This is the connector end of a studio microphone; it also holds the microphone in its mount. All depths are from its mouth.

- It is the shell of a male XLR to IEC 61076-2-103: 15.9 mm bore, with room for the plug's latch and key.
- The bought pin insert is 15.8 across and 9 long, with its face at 15. One radial M2 countersunk screw at 17.5, in line with the keyway, fixes and earths it.
- Wires leave at the inner end.
- A mounting nut (M22 x 1) engages up to 29 and pulls 280 N. Its bore below the thread is 21.
- A clamp ring on the same thread, from 29.7 to 36.2, is tightened to 3 N·m, about 700 N.
- The chassis's foot is 2 mm steel, 29 across, at 40 to 42. It has a 22.1 mm hole, open to one side through a 20.4 mm slot, and must take the clamp ring's pull.
- 20,000 a year, with frequent plugging.

Everything here is round and concentric except the keyway and one screw hole, so it is turned from brass C360 bar and nickel plated against wear from the plug.

A single M22 x 1 thread, from 21 to 37 mm, serves both nut and clamp ring. Below it the nose is 20 mm, which clears the nut's bore. A 29 mm collar at the inner end rests on the chassis's foot and takes the 700 N directly; solder only has to keep the stub in place.

The thread's relief, 20 mm across and 2.5 wide, does a second job. It is wider than the 2 mm sheet, so the stub slides in sideways through the slot and then drops until its 22 mm seat fills the hole.

Inside, the insert stops on a step at 24 mm, where the bore falls to 14. A 17.5 mm groove takes the latch. The 2.5 mm keyway is broached into an 18 mm run-out groove, where 1 mm of wall remains.

The part in CadQuery (millimetres):

```python
"""Stub."""

import cadquery as cq

STUB_D = 20
STUB_BORE = 14
COLLAR_D = 29
COLLAR_Z = 42
STUB_L = 44
THREAD_D = 22
THREAD_FROM = 21
THREAD_TO = 37
RELIEF_D = 20
RELIEF_W = 2.5
XLR_BORE = 15.9
XLR_SEAT = 24
XLR_SCREW_Z = 17.5
LATCH_D = 17.5
LATCH_Z = 2
LATCH_W = 3
KEYWAY_W, KEYWAY_R, KEYWAY_L, RUNOUT_D, RUNOUT_Z = 2.5, 8.9, 13, 18, 11
SINK_HOLE = 2.2
SINK_D = 4.8

r, major = STUB_D / 2, THREAD_D / 2
stub = (
    cq.Workplane("XZ")
    .polyline([
        (XLR_BORE / 2, 0), (r - 0.3, 0), (r, 0.3), (r, THREAD_FROM - 1), (major, THREAD_FROM), (major, COLLAR_Z), (COLLAR_D / 2, COLLAR_Z),
        (COLLAR_D / 2, STUB_L), (STUB_BORE / 2, STUB_L), (STUB_BORE / 2, XLR_SEAT), (XLR_BORE / 2, XLR_SEAT),
    ])
    .close()
    .revolve(360, (0, 0, 0), (0, 1, 0))
)

relief = cq.Workplane("XY", origin=(0, 0, THREAD_TO)).circle(COLLAR_D / 2).circle(RELIEF_D / 2).extrude(RELIEF_W)
latch = cq.Workplane("XY", origin=(0, 0, LATCH_Z)).circle(LATCH_D / 2).extrude(LATCH_W)  # for the plug's latch and key
keyway = cq.Workplane("XY").box(KEYWAY_R, KEYWAY_W, KEYWAY_L, centered=(False, True, False))
runout = cq.Workplane("XY", origin=(0, 0, RUNOUT_Z)).circle(RUNOUT_D / 2).extrude(LATCH_W)  # the keyway runs out here
stub = stub.cut(relief).cut(latch).cut(keyway).cut(runout)

stub = (
    stub.copyWorkplane(cq.Workplane("YZ", origin=(r, 0, XLR_SCREW_Z)))
    .pushPoints([(0, 0)])
    .cskHole(SINK_HOLE, SINK_D, 90, depth=3)
)

result = stub
```
